When a palletizing robot overruns its turning axis, a dog 275 mm from that axis pushes a slider along a trough, and this piece, one on each end of the slider, halts it against the trough's end. It must bear the drive's 7,470 N m peak again and again without harm. Once, in a crash, it must take about 5 kJ while the push stays under 150 kN, and then be cheap to replace. The trough is 340 mm long, 54 mm wide and 52 mm deep; the slider is 72 mm long and needs 65 mm of free travel each way from the middle. Each end face has an M8 thread in the centre, 26 mm above the trough's floor.

The two loads lie far apart: 7,470 / 0.275 = 27 kN in use, and 5 kJ in a crash. A thin-walled steel cup suits both, because it stays stiff up to its yield and then folds up at a fairly even force.

I make it 36 mm across with a 3 mm wall. The 27 kN then press the wall with 87 MPa, well below the yield of S235. In a crash I estimate about 120 kN of folding force, so 41 mm of folding takes 4.9 kJ; a crush test has to confirm that. The cup is 64 mm long, of which 60 mm is free wall, and fits the 69 mm that the slider's travel leaves. The trough has 9 mm on each side of the cup, and 8 mm below it, for the folds to bulge into.

The floor is 4 mm thick with a 9 mm hole for one M8 screw, driven through the open mouth. It is turned and bored from bar, then zinc-plated.

The model, in build123d:

```python
"""Crush cup, drawn upright: z = 0 is the face that lies on the slider's end, and the open mouth looks along +z, toward the trough's end."""

import math
from typing import NamedTuple
from build123d import *

SIDE = Rot(90, 0, 0)  # the plane of the arm: x to the rear, y up, z toward the near side
FLIP = Rot(180, 0, 0)


def polar(radius, degrees, start=(0, 0)):
    return (start[0] + radius * math.cos(math.radians(degrees)), start[1] + radius * math.sin(math.radians(degrees)))


def circle_of(count, diameter, first=0):
    return tuple(polar(diameter / 2, first + 360 * k / count) for k in range(count))


def up(x, y, z, turn=0):
    """A face that looks along +z."""
    return Pos(x, y, z) * Rot(0, 0, turn)


def down(x, y, z, turn=0):
    """A face that looks along -z."""
    return up(x, y, z, turn) * FLIP


METRIC = {3: (0.5, 5.5, 2.5, 3.4, 6.5), 4: (0.7, 7, 3, 4.5, 8), 5: (0.8, 8.5, 4, 5.5, 10), 6: (1, 10, 5, 6.6, 11), 8: (1.25, 13, 6, 9, 15),
          10: (1.5, 16, 8, 11, 18), 12: (1.75, 18, 10, 13.5, 20), 16: (2, 24, 14, 17.5, 26), 20: (2.5, 30, 17, 22, 33), 24: (3, 36, 19, 26, 40)}


class Bolts(NamedTuple):
    """A group of cap screws. face: the tapped face in its piece; grip: from there to the heads."""
    size: int
    length: int
    grip: float
    spots: tuple
    face: Location = Pos()
    fine: float = 0  # the pitch, if it isn't coarse

    @property
    def pitch(self):
        return self.fine or METRIC[self.size][0]

    @property
    def depth(self):
        return self.length - self.grip + max(2, math.ceil(1.5 * self.pitch))

    @property
    def drilled(self):
        return self.length - self.grip + 2 + math.ceil(2.5 * self.pitch)

    def holes(self, face, sunk=0):
        """Their clearance holes in the clamped piece; face bears the heads, sunk below its surface."""
        return Holes(face, self.spots, METRIC[self.size][3], self.grip, METRIC[self.size][4], sunk)


class Holes(NamedTuple):
    """Plain holes below a face, with a counterbore or spot face above it."""
    face: Location
    spots: tuple
    d: float
    depth: float
    sink_d: float = 0
    sunk: float = 0


class Seat(NamedTuple):
    """A machined face, land across, with a stepped bore: (diameter, depth), widest first."""
    face: Location
    land: float
    steps: tuple = ()
    seal: float = 0  # the depth of the lead-in, where a seal enters
    sealed: int = 0  # the step that it enters

    @property
    def lead_ins(self):
        """Depth and angle of the chamfer at each step that has one."""
        return {0: (LEAD_IN, 45)} | ({self.sealed: (self.seal, SEAL_ANGLE)} if self.seal else {}) if self.steps else {}


class Round(NamedTuple):
    """A turned piece that begins at z = start: steps (diameter, up to z) outside and inside; every edge is chamfered."""
    start: float
    outside: tuple
    inside: tuple = ()
    edge: float = 0.5

    def line(self, way):
        """Points (radius, z) of the outside (way 1) or the inside (-1)."""
        steps = self.outside if way > 0 else self.inside or ((0, self.outside[-1][1]),)
        radii = [-way * math.inf, *(d / 2 for d, _ in steps), -way * math.inf]
        points, low = [], self.start
        for (before, r, after), (_, high) in zip(zip(radii, radii[1:], radii[2:]), steps):
            first, last = (bool(r) and way * (r - other) > self.edge for other in (before, after))
            points += [(r - way * self.edge, low), (r, low + self.edge)] if first else [(r, low)]
            points += [(r, high - self.edge), (r - way * self.edge, high)] if last else [(r, high)]
            low = high
        return points


class Motor(NamedTuple):
    """z = 0 is the flange's face; the shaft points to +z."""
    square: float
    corner_d: float
    flange: float
    spigot: float
    circle: float
    screw: int
    shaft_d: float
    shaft: float
    collar: float  # the shaft's shoulder
    key: tuple  # width, height above the axis
    end_screw: tuple  # size, length, thickness of what it clamps the gear with
    body: float
    brake: tuple  # diameter, length
    encoder: tuple
    kg: float


class Gears(NamedTuple):
    module: float
    pinion: int
    wheel: int
    width: float
    web: float
    pilot: float

    @property
    def distance(self):
        return self.module * (self.pinion + self.wheel) / 2


SHOULDER = (-300, 570)
LOWER_ARM, FOREARM = 950, 1010
FLANGE_AHEAD = 170
BASE_TURN, ARM_LEAN, FOREARM_RISE = -36, 30, 11
ARM_ANGLE = 90 - ARM_LEAN
ELBOW = polar(LOWER_ARM, ARM_ANGLE, SHOULDER)
WRIST = polar(FOREARM, 180 - FOREARM_RISE, ELBOW)
AT_BASE = Rot(0, 0, BASE_TURN)
AT_FOREARM = SIDE * up(*ELBOW, 0, -FOREARM_RISE)
AT_WRIST = Pos(WRIST[0], 0, WRIST[1])
STOCK = 4
LEAD_IN = 1
SEAL_ANGLE = 30
BIG_MOTOR = Motor(180, 232, 18, 114.3, 200, 12, 35, 79, 29, (10, 20.5), (8, 25, 6), 150, (150, 55), (116, 45), 23)
LONG_MOTOR = BIG_MOTOR._replace(body=187, kg=28)
SMALL_MOTOR = Motor(100, 134, 10, 95, 115, 8, 16, 39, 24, (5, 10), (5, 12, 3), 110, (86, 40), (72, 35), 5.6)
GEARS_1 = Gears(2.5, 28, 105, 24, 14, 136)
ARM_CUP, HORN_CUP = (32, 3), (36, 2)  # diameter, wall
ARM_CUP_LENGTH, CUP_BOTTOM = 50, 4


def stop_screw(face, grip=CUP_BOTTOM):
    return Bolts(8, 20, grip, ((0, 0),), face)


TUNNEL = (320, 520, 170)  # width, face from the axis, top
TUNNEL_MOUTH = (260, 104, 92)  # width, height, centre above the floor
PANEL_FACE = Pos(0, TUNNEL[1], TUNNEL_MOUTH[2]) * Rot(0, 0, 180) * SIDE
PANEL = (304, 144, 6)
WASHER_6 = (6.4, 12, 1.6)
GASKET_GAP = WASHER_6[2]
TUNNEL_FLOOR = TUNNEL_MOUTH[2] - TUNNEL_MOUTH[1] / 2
EARTH_BAR, EARTH_PITCH = (112, 16, 10), 14
EARTH_BAR_SCREWS = Bolts(6, 20, EARTH_BAR[2], ((-48, 0), (48, 0)), up(92, 418, TUNNEL_FLOOR + 6, 90))  # its two bosses are left bare
EARTH_TERMINALS = Bolts(5, 8, 0, tuple(((k - 2.5) * EARTH_PITCH, 0) for k in range(6)), up(0, 0, EARTH_BAR[2]))
TROUGH = (340, 54, 52)
SLIDER = (72, 53, 51)
CUP_D, CUP_WALL, CUP_LENGTH = 36, 3, 64
CUP_SCREWS = [stop_screw(Pos(way * SLIDER[0] / 2, 0, TROUGH[2] / 2) * Rot(0, 90 * way, 0)) for way in (1, -1)]
MOTOR_1_TURN = 84
SOCKET_SPOTS = ((-64, -26), (64, -26))
SOCKET_TAIL = 14
UNION_SPOTS, BULKHEAD_TAIL = ((-78, 32), (-44, 32)), 14
EARTH_SPOT = (-110, 32)
MOTOR_1_SPOT = polar(GEARS_1.distance, MOTOR_1_TURN)
MOTOR_1_PAD = 336
AT_SHOULDER = SIDE * Pos(*SHOULDER)
MOTOR_1_SCREWS = Bolts(12, 35, BIG_MOTOR.flange, circle_of(4, BIG_MOTOR.circle, 45), up(*MOTOR_1_SPOT, MOTOR_1_PAD, 90))
MOTOR_2_SCREWS = MOTOR_1_SCREWS._replace(face=AT_SHOULDER * down(0, 0, -50))
TIP_HALF = 75
MOTOR_3_TURN = 110  # its plugs and their cables stay behind the forearm
MOTOR_3_SCREWS = MOTOR_2_SCREWS._replace(face=down(0, 0, -65, MOTOR_3_TURN))
CAM_WIDTH = 14
PLUNGER_LEVEL = 8
MOTOR_4_PAD = 0
MOTOR_4_SCREWS = Bolts(8, 20, SMALL_MOTOR.flange, circle_of(4, SMALL_MOTOR.circle, 45), up(-FLANGE_AHEAD, 0, MOTOR_4_PAD, 90))
OUTLET_SCREWS = Bolts(6, 12, 3, ((-14, 0), (14, 0)), Pos(-250, -20, -14) * Rot(0, 0, -90) * SIDE)
AT_SWITCH = up(-74, TIP_HALF - CAM_WIDTH / 2, MOTOR_4_PAD)
SWITCH = (50, 30, 2 * PLUNGER_LEVEL)
SWITCH_SOCKET = 12
OUTLET_ANGLE = (76, 16, 22, 44, 3)  # width, below the screws, above them, forward, thickness
HOSE_ELBOW = (9, 22)  # height and reach of its port
HOSE_D = 8
OUTLET_SPOTS = ((-25, 20), (0, 31), (25, 26))  # across, forward: two air couplers and the signal socket
SOCKET_PLUG_END = (12, 10, 22)  # M12 x 1 to IEC 61076-2-101, from and to so far behind the socket's shoulder
CRUSH_CUP, ARM_CUP_ROUND, HORN_CUP_ROUND = (Round(0, ((d, length),), ((0, CUP_BOTTOM), (d - 2 * wall, length)), 0.3)
                                            for d, wall, length in ((CUP_D, CUP_WALL, CUP_LENGTH), (*ARM_CUP, ARM_CUP_LENGTH), (*HORN_CUP, ARM_CUP_LENGTH)))
CUP_HOLE = CUP_SCREWS[0].holes(up(0, 0, CUP_BOTTOM))


def turned(profile):
    """A solid of revolution about z from points (radius, z), or (radius, z, rounding)."""
    with BuildPart() as part:
        with BuildSketch(Plane.XZ) as sketch:
            Polygon(*[p[:2] for p in profile], align=None)
            for r, z, rounding in (p for p in profile if len(p) == 3):
                fillet(sketch.vertices().sort_by_distance((r, z, 0))[0], rounding)
        revolve(axis=Axis.Z)
    return part.part


def cutters(feature):
    """What machining a seat, a group of plain holes or a group of tapped holes takes away."""
    if isinstance(feature, Seat):
        over = STOCK + 3
        leads = {k: (deep * math.tan(math.radians(angle)), deep) for k, (deep, angle) in feature.lead_ins.items()}
        mouth = feature.steps[0][0] / 2 + leads[0][0] if feature.steps else 0
        profile, level = [(0, over), (feature.land / 2, over), (feature.land / 2, 0)] if feature.land else [(0, over), (mouth, over)], 0
        for k, (d, depth) in enumerate(feature.steps):
            profile += [(d / 2 + leads[k][0], level), (d / 2, level - leads[k][1])] if k in leads else [(d / 2, level)]
            profile.append((d / 2, level := -depth))
        return [feature.face * turned([*profile, (0, level)])]
    if isinstance(feature, Bolts):
        r, core = feature.size / 2, (feature.size - feature.pitch) / 2
        tool = turned([(0, 1), (r, 1), (r, -feature.depth), (core, -feature.depth), (core, -feature.drilled), (0, -feature.drilled - 0.36 * core)])
    else:
        r, top = feature.d / 2, feature.sunk + 1
        head = [(feature.sink_d / 2, top), (feature.sink_d / 2, 0), (r, 0)] if feature.sunk else [(r, top)]
        tool = turned([(0, top), *head, (r, -feature.depth - 1), (0, -feature.depth - 1 - 0.36 * r)])
    return [feature.face * Pos(*spot) * tool for spot in feature.spots]


def machine(features):
    """Cuts the features from the part that is being built."""
    for kind in (Seat, Bolts, Holes):
        if tools := [tool for feature in features if isinstance(feature, kind) for tool in cutters(feature)]:
            add(tools, mode=Mode.SUBTRACT, clean=kind is Seat)


def round_piece(shape, *features):
    with BuildPart() as part:
        add(turned(shape.line(1) + shape.line(-1)[::-1]))
        machine(features)
    return part.part


def motor_sockets(motor):
    """The mouths of the power and the encoder socket; each looks along the motor's +x."""
    return [Pos(x + 20, 0, z) * Rot(0, 90, 0) for x, z in
            ((motor.square / 2, 28 - motor.body), (motor.encoder[0] / 2, -motor.body - motor.brake[1] - motor.encoder[1] / 2))]


def point(place, x=0, y=0, z=0):
    return [round(v, 4) for v in (place * Pos(x, y, z)).position]


def heading(place, x=0, y=0, z=1):
    return [round(v, 7) for v in ((place * Pos(x, y, z)).position - place.position).normalized()]


UP = [0, 0, 1]
FAR = [0, 1, 0]
FRONT = [-1, 0, 0]
REAR = [1, 0, 0]
AT_MOTOR_1, AT_MOTOR_2 = MOTOR_1_SCREWS.face * FLIP, MOTOR_2_SCREWS.face * FLIP
AT_MOTOR_3 = AT_FOREARM * MOTOR_3_SCREWS.face * FLIP
AT_MOTOR_4 = AT_WRIST * MOTOR_4_SCREWS.face * FLIP
AT_OUTLETS = AT_WRIST * OUTLET_SCREWS.face
OUTLETS = [AT_OUTLETS * Pos(x, OUTLET_ANGLE[2] - OUTLET_ANGLE[4], z) * SIDE for x, z in OUTLET_SPOTS]
ELBOWS = [face * down(0, 0, -BULKHEAD_TAIL, turn) for face, turn in zip(OUTLETS, (180, 170))]
AT_BAR = AT_BASE * EARTH_BAR_SCREWS.face
AT_PANEL = AT_BASE * PANEL_FACE * Pos(0, 0, GASKET_GAP)
SOCKETS, UNIONS = ([AT_PANEL * Pos(*spot, PANEL[2]) for spot in spots] for spots in (SOCKET_SPOTS, UNION_SPOTS))
AT_EARTH = AT_PANEL * down(*EARTH_SPOT, 0)
INSIDE = heading(AT_EARTH)
AXIS_AMPS = (16, 17.2, 12.2, 4)  # at each joint's rated torque
MOTOR_LEADS = (4, 6, 4, 1)  # mm2 of phases and earth


def plug(on, by, face, exit=None, **more):
    return {"on": on, "by": by, "at": point(face), "out": heading(face), **({"exit": exit} if exit else {}), **more}


ENDS = {name: plug(f"{piece} housing-1", f"heavy-duty {pins}", place * down(0, 0, -SOCKET_TAIL), drawn=f"{piece} insert-1", amps=amps, mm2=mm2, keyed="coding pins", fitted_in_place=True)
        for place, (name, piece, pins, amps, mm2) in zip(SOCKETS, (("power", "Power socket", 21, 40, 6), ("signal", "Socket", 72, 10, 2.5)))}
ENDS["battery"] = {"board": "Battery board-1", "ref": "J1", "fitted_in_place": True}
ENDS["earth"] = {"on": "Earth screw-1", "by": "ring M8", "at": point(AT_EARTH), "out": heading(AT_EARTH, 0, 1, 0), "row": INSIDE}
for k, spot in enumerate(EARTH_TERMINALS.spots, 1):
    ENDS[f"bar{k}"] = {"on": f"Terminal screw-{k}", "by": "ring M5", "at": point(AT_BAR * EARTH_TERMINALS.face, *spot), "out": heading(AT_BAR, 0, 1, 0), "row": UP}
ENDS["overrun"] = plug("Limit switch body-1", "M12 4", AT_WRIST * AT_SWITCH * Pos(-SWITCH[0] - SWITCH_SOCKET, 0, PLUNGER_LEVEL) * Rot(0, -90, 0), UP)
ENDS["gripper"] = plug("Gripper socket-1", "M12 12", OUTLETS[2] * down(0, 0, -SOCKET_PLUG_END[2]), FAR)
CABLES = [{"kind": "12x0.25 robot cable", "from": "signal", "to": "gripper", "cores": [
    [net, str(33 + k), str(1 + k), colour, 1 if k < 2 else 0.1] for k, (net, colour) in enumerate(zip(
        ["TOOL_24V", "TOOL_0V", *(f"TOOL_IO{n}" for n in range(1, 11))], "brown blue white green pink yellow black grey red violet grey-pink red-blue".split()))]}]
CABLES += [{"kind": "4x0.25 robot cable", "from": "signal", "to": "overrun", "cores": [
    [net, str(45 + k), str(1 + k), colour, 0.1] for k, (net, colour) in enumerate(zip(("STOP_A", "STOP_A_BACK", "STOP_B", "STOP_B_BACK"), ("brown", "white", "blue", "black")))]}]
WIRES = [["PE", "power.PE", "bar1.1", "6 mm2 green-yellow flex"], ["PE", "earth.1", "bar2.1", "6 mm2 green-yellow flex"]]
for k in (1, 2):
    ENDS[f"union{k}"] = plug(f"Air union-{k}", "fitting", UNIONS[k - 1] * down(0, 0, 1 - BULKHEAD_TAIL))
    ENDS[f"outlet{k}"] = plug(f"Hose elbow-{k}", "fitting", ELBOWS[k - 1] * Pos(HOSE_ELBOW[1], 0, HOSE_ELBOW[0]) * Rot(0, 90, 0))
    CABLES.append({"kind": "black PU hose 8x5", "d": HOSE_D, "finish": "black rubber", "from": f"union{k}", "to": f"outlet{k}"})
for axis, size, number, unit, place, exits in ((1, "Main", 1, BIG_MOTOR, AT_MOTOR_1, (FRONT, FRONT)), (2, "Shoulder", 1, LONG_MOTOR, AT_MOTOR_2, (FAR, FAR)),
                                               (3, "Main", 2, BIG_MOTOR, AT_MOTOR_3, [heading(AT_MOTOR_3, 0, 1, 0)] * 2), (4, "Wrist", 1, SMALL_MOTOR, AT_MOTOR_4, (UP, REAR))):
    kinds = ("M17 6", "M12 8") if unit is SMALL_MOTOR else ("M40 6", "M17 8")
    amps, mm2 = AXIS_AMPS[axis - 1], MOTOR_LEADS[axis - 1]
    for name, part, kind, mouth, way in zip(("motor", "encoder"), ("housing", "encoder"), kinds, motor_sockets(unit), exits):
        ENDS[f"{name}{axis}"] = plug(f"{size} motor {part}-{number}", kind, place * mouth, way, keyed="cut to reach only its own motor")
    # net, contact of the power socket, contact of the motor's plug as it is marked, colour, amps
    phases = [(phase, 3 * axis - 2 + k, phase, colour, amps) for k, (phase, colour) in enumerate(zip("UVW", ("brown", "black", "grey")))]
    leads = [(f"3x{mm2} screened", phases)] if unit is SMALL_MOTOR else [(f"1x{mm2} screened", [phase]) for phase in phases]
    leads += [("2x0.5", [("BRAKE", 11 + 2 * axis, "+", "red", 1), ("BRAKE_0V", 12 + 2 * axis, "-", "blue", 1)])]
    signal = zip(("5V", "0V", "DATA_P", "DATA_N", "PTC_A", "PTC_B", "BAT", "BAT_0V"), ("red", "blue", "green", "yellow", "grey", "pink", "brown", "white"), (0.15, 0.15, *[0.01] * 6))
    CABLES += [{"kind": f"{kind} robot cable 600 V", "from": "power", "to": f"motor{axis}",
                "cores": [[f"M{axis}_{net}", str(first), second, colour, load] for net, first, second, colour, load in cores]} for kind, cores in leads]
    CABLES += [{"kind": "8x0.25 screened robot cable", "from": "signal", "to": f"encoder{axis}",
                "cores": [[f"E{axis}_{net}", str(8 * axis - 8 + k), str(k), colour, load] for k, (net, colour, load) in enumerate(signal, 1)]}]
    WIRES += [["PE", f"bar{axis + 2}.1", f"motor{axis}.PE", f"{mm2} mm2 green-yellow flex 600 V"],
              [f"VBAT>E{axis}_BAT", f"battery.{2 * axis - 1}", f"signal.{8 * axis - 1}", "AWG24 red", 0.01],
              [f"GND>E{axis}_BAT_0V", f"battery.{2 * axis}", f"signal.{8 * axis}", "AWG24 black", 0.01]]

result = round_piece(CRUSH_CUP, CUP_HOLE)
```
